- Closes the water channel in the underside of a mopping robot and holds its three drip nozzles.
- Bottom cover, PC-ABS: a round-ended recess of 128.3 × 9.3 mm, 1.5 mm deep. In its roof runs a channel 3 mm wide and 2 mm deep, ending at the outer nozzles.
- Silicone nozzles, at the middle and 59 mm either side: a 4.2 mm flange, 0.5 mm thick, below a 3.5 mm shank 1 mm long.
- Pump pressure up to 0.2 bar. No leaks between channel and recess, as boards lie above.
- Nothing may stand out below the cover, where the mop plate slides.
- 150,000 a year; never opened again.

Nothing here is ever opened, so a permanent joint is better than a gasket and screws. I make the strip of ABS, which welds to the cover's PC-ABS.

It is a flat bar of 128 × 9 × 1.45 mm, which drops into the recess with 0.15 mm all round and ends flush once it is welded. Along the 3 mm channel it keeps 3 mm of land on each side for the weld. The water pushes with only 0.02 MPa × 361 mm² = 7 N over the whole length, so tightness matters here, and strength hardly does. An ultrasonic weld between two flat faces can't be relied on to seal, so the upper face has an energy director, a ridge 0.4 mm high and 0.8 mm wide that runs round the channel in a closed loop, with its crest 1.5 mm from the channel's edge. Its section of 0.16 mm² spreads over the 3 mm of land as a film of 0.05 mm, which with the bar's 1.45 mm fills the recess's depth of 1.5 mm.

Each nozzle has a stepped hole. The 3.2 mm bore squeezes the 3.5 mm shank, which seals and holds it. A recess of 4.3 mm, 0.5 mm deep, takes the flange, so the nozzle is flush as well.

The strip comes from a flat mould. Its pin gate is on the face under the channel, where a small stub has room.

The model, in OpenSCAD:

```openscad
// Outlet strip, drawn where it sits in the robot: z is the height above the floor, with the strip's lower face at 8, and its middle is at x = 0, y = 71.

$fn = 96;

HEEL_Z = 8;
OUTLET_Y = 71;
OUTLET_PITCH = 59;
OUTLET_L = 128;
OUTLET_W = 9;
OUTLET_T = 1.5;  // the recess's depth

// the energy director, crest to crest across the channel, and the film to which it melts
RIDGE_LOOP = 6;
RIDGE_W = 0.8;
RIDGE_H = 0.4;
RIDGE_LEAN = 44.5;
FILM = 0.05;

OUTLETS = [for (k = [-1, 0, 1]) [k * OUTLET_PITCH, OUTLET_Y]];

top = HEEL_Z + OUTLET_T - FILM;
eps = 0.01;

module slot(a, b, width) {
    hull()
        for (c = [a, b])
            translate(c) circle(d = width);
}

module outlet_outline() {
    x = (OUTLET_L - OUTLET_W) / 2;
    slot([-x, OUTLET_Y], [x, OUTLET_Y], OUTLET_W);
}

// A slot round the outlets from z0 to z1, with the given width at the strip's top and sides that lean inward.
module leaning_slot(width, z0, z1, lean) {
    hull()
        for (c = [OUTLETS[0], OUTLETS[2]])
            translate([c[0], c[1], z0])
                cylinder(h = z1 - z0,
                         r1 = width / 2 - (z0 - top) * tan(lean),
                         r2 = width / 2 - (z1 - top) * tan(lean));
}

module ridge() {
    difference() {
        leaning_slot(RIDGE_LOOP + RIDGE_W, top - eps, top + RIDGE_H, RIDGE_LEAN);
        leaning_slot(RIDGE_LOOP - RIDGE_W, top - 2 * eps, top + RIDGE_H + eps, -RIDGE_LEAN);
    }
}

difference() {
    union() {
        translate([0, 0, HEEL_Z])
            linear_extrude(top - HEEL_Z) outlet_outline();
        ridge();  // as moulded, before the weld
    }
    for (c = OUTLETS)
        translate([c[0], c[1], HEEL_Z - eps]) {
            cylinder(h = 0.5 + eps, d = 4.3);
            cylinder(h = OUTLET_T + 2 * eps, d = 3.2);
        }
}
```
